On a pool cleaner's head, something has to hold the upper end of a springy bumper strap. It sits on two parallel sockets of 34.8 mm diameter, 42 apart; take the midpoint between them as datum, z toward the head. Just below z = 0 each socket ends in a bead of 36 diameter, 3 high, over which the part is pushed by hand, once. The sockets are cemented from halves split along the line through both axes, so they shouldn't be squeezed hard all round. The head's ball stops the part at z = 20.5 on the midline. The strap's forked end, 17 by 4.2, enters from below at x = 48, with its shoulders at z = −0.2 and barbs that open to 21 wide at z = 20.5. It sees knocks, sun and chlorine. Yearly need: 30,000.

The part must stretch over two beads and then stay, so I mould it in a firm TPU. The sockets' cemented seams shouldn't take a tight ring, so the bores are 36.4 mm and clear the beads. Only a 72 degree land at the outer end of each comes in to 34.8 mm. It snaps over its bead by 0.6 mm, helped by a lead-in 5 mm long.

Height is set by its neighbours: at 20.4 mm it fills the room between beads and ball, and also the space between the strap's shoulders and barbs. The slot is 17.4 by 4.6 mm, and a sleeve round it backs the ledges on which the barbs catch.

Three oval ribs, 3.6 mm thick, round thin sleeves and a web give the width without a thick lump that would sink. The mould's halves form the ribs, and one slide draws both bores and the slot. The halves also form the flat sides of the slot's sleeve, 11.5 mm deep. TPU clings to steel, and without draft it would drag over ribs up to 26.5 mm deep and bores 20.4 mm long. So all these faces have at least 0.6 degrees: the ribs thin from 3.6 mm at the parting line to about 3 mm at their farthest edge, the sleeve's flat sides fall in by 0.1 mm at their ends, and the bores and slot open from the sizes above by 0.2 mm a side toward the head, where the slide leaves. There the slot is 17.8 mm long, which leaves the 21 mm wide barbs 1.6 mm of ledge a side.

The part in build123d (millimetres):

```python
"""Strap collar."""

from math import cos, radians, sin
from build123d import *

WALL = 2.5
DRAFT = 1.0
LEAST_DRAFT = 0.6
TUBE_PITCH = 42
HEAD_SOCKET_R = 17.4
SOCKET_BEAD = 0.6
STRAP_W, STRAP_T = 23, 4.2
TAB_W = 17
SLOT_PLAY = 0.2
STRAP_TOP_X = 48
COLLAR_RIBS, COLLAR_STEP, COLLAR_RIB_T, COLLAR_SIZE, COLLAR_X = 3, 8.4, 3.6, (62.5, 26.5), 1.5
COLLAR_H = (COLLAR_RIBS - 1) * COLLAR_STEP + COLLAR_RIB_T
COLLAR_BORE_R = HEAD_SOCKET_R + SOCKET_BEAD + SLOT_PLAY  # it clears the socket's bead
COLLAR_LAND, COLLAR_LEAD = 72, 5  # the arc of the land at each bore's outer end, which snaps over the bead; the length of its lead-in
LOW = (Align.CENTER, Align.CENTER, Align.MIN)
TUBE_SEATS = [(-TUBE_PITCH / 2, 0), (TUBE_PITCH / 2, 0)]


def slope(angle):
    return sin(radians(angle)) / cos(radians(angle))


def polar(r, angle):
    return r * cos(radians(angle)), r * sin(radians(angle))


def collar_openings():
    """The bores for the head's sockets, each with its land, and the slot for the strap; all open toward the head, where the slide leaves."""
    low, length = -0.1, COLLAR_H + 0.2  # they reach a little past both ends
    widening = length * slope(LEAST_DRAFT)
    with BuildPart() as openings:
        with Locations([(x, y, low) for x, y in TUBE_SEATS]):
            Cone(COLLAR_BORE_R, COLLAR_BORE_R + widening, length, align=LOW)
        with BuildSketch(Plane.XY.offset(low)):  # the lands lie beyond this
            Rectangle(TUBE_PITCH + 2 * polar(HEAD_SOCKET_R, COLLAR_LAND / 2)[0], 2 * COLLAR_SIZE[1])
        extrude(amount=length, taper=-DRAFT, mode=Mode.INTERSECT)
        with Locations([(x, y, low) for x, y in TUBE_SEATS]):
            Cone(HEAD_SOCKET_R, HEAD_SOCKET_R + widening, length, align=LOW)
        with BuildSketch(Plane.XY.offset(low)):
            with Locations((STRAP_TOP_X, 0)):
                Rectangle(STRAP_T + 2 * SLOT_PLAY, TAB_W + 2 * SLOT_PLAY)
        extrude(amount=length, taper=-LEAST_DRAFT)
        lead_s = COLLAR_H - COLLAR_LEAD
        with Locations([(x, y, lead_s) for x, y in TUBE_SEATS]):
            Cone(HEAD_SOCKET_R + (lead_s - low) * slope(LEAST_DRAFT), COLLAR_BORE_R, COLLAR_LEAD - low, align=LOW)
    return openings.part


with BuildPart() as rib:  # one half, which thins outward from the parting line for draft, and its mirror image
    with BuildSketch(Plane.XY.offset(-1)):
        Ellipse(*COLLAR_SIZE)
    extrude(amount=COLLAR_RIB_T + 2)
    with BuildSketch(Plane.YZ.offset(-2 * COLLAR_SIZE[0])):
        reach = COLLAR_SIZE[1] + 1
        fall = reach * slope(LEAST_DRAFT)
        Polygon((0, 0), (reach, fall), (reach, COLLAR_RIB_T - fall), (0, COLLAR_RIB_T), align=None)
    extrude(amount=4 * COLLAR_SIZE[0], mode=Mode.INTERSECT)
    fillet(rib.edges().filter_by(lambda e: e.center().Y > 1), 1.2)
    mirror(rib.part, Plane.XZ)
with BuildPart() as collar:
    with Locations([(COLLAR_X, 0, k * COLLAR_STEP) for k in range(COLLAR_RIBS)]):
        add(rib.part)
    with Locations([(x, y, 1) for x, y in TUBE_SEATS]):
        Cylinder(HEAD_SOCKET_R + WALL, COLLAR_H - 2, align=LOW)
    with Locations((0, 0, 1)):
        Box(TUBE_PITCH / 2, 4, COLLAR_H - 2, align=LOW)
    with BuildSketch(Plane.XZ):  # a sleeve round the slot backs the ledges on which the strap's barbs catch
        with Locations((STRAP_TOP_X, COLLAR_H / 2)):
            Rectangle(STRAP_T + 2 * WALL, COLLAR_H - 2)
    extrude(amount=STRAP_W / 2, both=True, taper=LEAST_DRAFT)
    add(collar_openings(), mode=Mode.SUBTRACT)

result = collar.part
```
